A spherical roller bearing sits on the free end of an overhung pin. Its inner ring is a press fit, and this part stops the ring from walking off.

- Datum: the ring's outer side face. The ring is 50 mm inside and about 60 mm outside, and the rollers and cage beyond it must stay free.
- The pin ends 0.1 mm below that face and has a central M10 thread.
- A greased cap leaves a room 80 mm wide and 30 mm deep, which also holds the screw's head.
- The press fit carries the running load; this part only guards it.
- 300 a year.

A plain disc is enough, because the press fit does the holding. I laser-cut it from 4 mm S235 and blacken it, which suits a place that is always greased.

The outside is 57 mm. That covers 3.5 mm of the ring all round and stays inside its 60 mm shoulder, away from the cage. The 11 mm hole clears the M10 screw.

Since the pin ends 0.1 mm short, the disc touches the ring first. Tightening bends it that little until it rests on the pin, so the ring stays pinched and the screw still has a firm seat. With the 10 mm screw head it stands 14 mm high in the 30 mm room.

The model, in CadQuery:

```python
"""Pin washer."""

import cadquery as cq

CLEAR = {3: 3.4, 4: 4.5, 5: 5.5, 6: 6.6, 8: 9, 10: 11, 12: 13.5, 16: 17.5, 20: 24}
PIN_WASHER = (CLEAR[10], 57, 4)


def make_ring(bore, d, width):
    return cq.Workplane("XY").circle(d / 2).circle(bore / 2).extrude(width)


result = make_ring(*PIN_WASHER)
```
